- **Task:** joins a valve's handle to its stem, carries the stop pin and helps to lock the valve. Torque up to 3 N m; 6,000 a year.
- **Datum:** the fixed bonnet's top, on the axis; the valve is shut.
- **Stem:** 24 teeth, module 0.3, 7.8 mm across, from 0.25 to 5.05. Its angle at the right seat load differs from valve to valve, so the collar must fit in many positions and then keep its height.
- **Stop pin:** 3 x 10 mm dowel on radius 7 at 120°, its lower end at -2.7.
- **Lock key:** 3.7 mm wide, at -90°, from radius 7.7 outward; rises to 4.9 and stops there.
- **Lock spring:** 4.5 mm across, 7.5 mm from the axis at -90°, standing at 6.1.
- **Handle:** plastic, held by an M3 screw from above; its underside is at 7.5, the socket's roof at 17.5.
- **Round it:** a 20 mm bore.

The stem's angle is known only at assembly, so the collar has a broached socket for the 24 teeth. One tooth is 15 degrees. Even if all 3 N m went on to the stem, the teeth would carry 3,000/3.6 = 833 N over some 59 mm², or 14 MPa. Two M4 set screws, 90 degrees apart, only keep the height.

The disc is 19.5 mm across and 7 high, with 0.3 mm under it.

- **Stop pin:** pressed into a 2.98 mm reamed hole, flush with the top.
- **Keyway:** 4 mm wide and 4.6 deep; its roof stops the key.
- **Spring seat:** a 5 mm pocket, 1.2 deep, above the keyway.
- **Handle drive:** a 9 mm tang, 10.2 high, with flats 6 mm apart and an M3 thread. Long flats keep the pressure on the plastic low.

303 is chosen because the piece is nearly all cutting: turned, milled, reamed, tapped and broached. It sees no gas.

CAD program (FreeCAD, mm):

```python
"""Drive collar. Its underside is at z = 0, which is 0.3 mm above the bonnet's top."""

import FreeCAD as App
import Part
from FreeCAD import Vector
from math import cos, degrees, pi, radians, sin, tan

FIT = 0.05
KEYWAY_W, KEYWAY_FLOOR, COLLAR_KEYWAY_H = 4, 7.4, 4.6
STOP_R = 7
STOP_ANGLE = 120
STOP_PIN_HOLE = 2.98
TEETH, MODULE, FLANK_ANGLE = 24, 0.3, 25
PITCH_D = MODULE * TEETH
SERRATION_D, SERRATION_ROOT, SERRATION_BORE = (PITCH_D + k * MODULE for k in (2, -2.5, -1.5))
COLLAR_D = 19.5
COLLAR_H = 7
COLLAR_BROACHED = 5.2
COLLAR_SOCKET = 5.8
COLLAR_SCREW_Z, COLLAR_SCREW_ANGLES = 3, (-30, 60)
TANG_D, TANG_AF, TANG_H, TANG_TAPPED, TANG_DRILLED = 9, 6, 10.2, 7, 8.2
KEY_L = 2.9
SPRING_Y = -7.5
SPRING_SEAT_D, SPRING_SEAT_DEPTH = 5, 1.2
SET_SCREW = 4
SCREW = 3
SCREW_CORE = 2.5


def polar(radius, angle):
    return Vector(radius * cos(radians(angle)), radius * sin(radians(angle)), 0)


def serration(root_d, tip_d, play=0):
    """Corners of the teeth by which the collar drives the stem."""
    flank = [(d / 2, degrees((pi * MODULE / 2 + play - (d - PITCH_D) * tan(radians(FLANK_ANGLE))) / PITCH_D))
             for d in (root_d, tip_d)]
    return [polar(radius, 360 * i / TEETH - way * half) for i in range(TEETH) for way in (1, -1) for radius, half in flank[::way]]


collar = Part.makeCylinder(COLLAR_D / 2, COLLAR_H)

# Tang with two flats for the handle
tang = Part.makeCylinder(TANG_D / 2, TANG_H, Vector(0, 0, COLLAR_H))
tang = tang.common(Part.makeBox(COLLAR_D, TANG_AF, TANG_H, Vector(-COLLAR_D / 2, -TANG_AF / 2, COLLAR_H)))
collar = collar.fuse(tang).removeSplitter()

# Serrated socket; the set screws only keep the collar's height
collar = collar.cut(Part.makeCylinder(SERRATION_BORE / 2, COLLAR_SOCKET))
corners = serration(SERRATION_BORE - FIT, SERRATION_D + FIT, FIT)
teeth = Part.Face(Part.makePolygon(corners + corners[:1]))
collar = collar.cut(teeth.extrude(Vector(0, 0, COLLAR_BROACHED)))

top = COLLAR_H + TANG_H
collar = collar.cut(Part.makeCylinder(SCREW_CORE / 2, TANG_DRILLED, Vector(0, 0, top - TANG_DRILLED)))
collar = collar.cut(Part.makeCylinder(SCREW / 2, TANG_TAPPED, Vector(0, 0, top - TANG_TAPPED)))
collar = collar.cut(Part.makeCylinder(STOP_PIN_HOLE / 2, COLLAR_H, polar(STOP_R, STOP_ANGLE)))
for angle in COLLAR_SCREW_ANGLES:
    collar = collar.cut(Part.makeCylinder(SET_SCREW / 2, COLLAR_D, Vector(0, 0, COLLAR_SCREW_Z), polar(1, angle)))

# Keyway for the lock slide, and the seat of its spring
left = Vector(-KEYWAY_W / 2, -KEYWAY_FLOOR, 0)
right = Vector(KEYWAY_W / 2, -KEYWAY_FLOOR, 0)
outward = Vector(0, -KEY_L, 0)
end = Part.Arc(left, Vector(0, -KEYWAY_FLOOR + KEYWAY_W / 2, 0), right).toShape()
sides = Part.makePolygon([right, right + outward, left + outward, left])
keyway = Part.Face(Part.Wire([end] + sides.Edges))
collar = collar.cut(keyway.extrude(Vector(0, 0, COLLAR_KEYWAY_H)))
collar = collar.cut(Part.makeCylinder(SPRING_SEAT_D / 2, SPRING_SEAT_DEPTH,
                                      Vector(0, SPRING_Y, COLLAR_H - SPRING_SEAT_DEPTH)))

result = collar.removeSplitter()
Part.show(result)
```
